The elbow and wrist of a wafer arm each turn on two 6801 ball bearings, 12 x 21 x 5 mm. Their outer rings sit against both sides of a shoulder in the hub, nominally 7.5 mm wide with an 18 mm bore. The axle is 12 h6. A screw at its end clamps the inner rings together with up to 3 kN.

Design what goes between the inner rings. It must leave the pair with a light preload and no play, because 0.01 mm of play at the elbow moves the wafer by about a quarter of a millimetre. The hub's shoulder varies a little from piece to piece.

High vacuum, with no material that gives off gas. 240 a year.

Only the length matters here. The end screw draws the inner rings together, but they must first move through the bearings' own axial play. So the spacer has to be some hundredths of a millimetre shorter than the hub's shoulder; a few micrometres would leave the pair loose. Turning cannot hold the length closely enough, and every shoulder and bearing differs, so the faces are ground to suit the hub that each spacer goes into: with both bearings pressed in, push the inner rings together with about 10 N, measure the gap between them and grind the spacer to that length. It cannot pass through a bearing's 12 mm bore, so one bearing must come out again to let it in. Warm the aluminium hub to about 100 °C for this: its seat then grows about 0.02 mm more than the bearing, which is more than the press fit, so the bearing comes out without a pull on its balls. Nominal length is 7.5 mm.

It is turned from 304 bar; free-cutting 303 contains sulphur, which would outgas.

The bore is 12.1 mm, so it slides on the axle and leaves the centring to the bearings. The outside is 14.5 mm, which bears on the inner rings alone and stays well clear of the hub's 18 mm bore. Edges are broken by 0.2 mm, which leaves 33 mm² on each end face, so 3 kN gives 90 MPa there.

The model, in CadQuery:

```python
"""Bearing spacer."""

import cadquery as cq

SMALL_BEARING = (12, 21, 5)
NOSE = 14.5
SPACER_L = 7.5

result = (
    cq.Workplane("XY")
    .circle(NOSE / 2)
    .circle((SMALL_BEARING[0] + 0.1) / 2)
    .extrude(SPACER_L)  # nominal length; ground to suit its hub and bearings, for a light preload
    .edges("%CIRCLE")
    .chamfer(0.2)  # lead-in chamfer
)
```
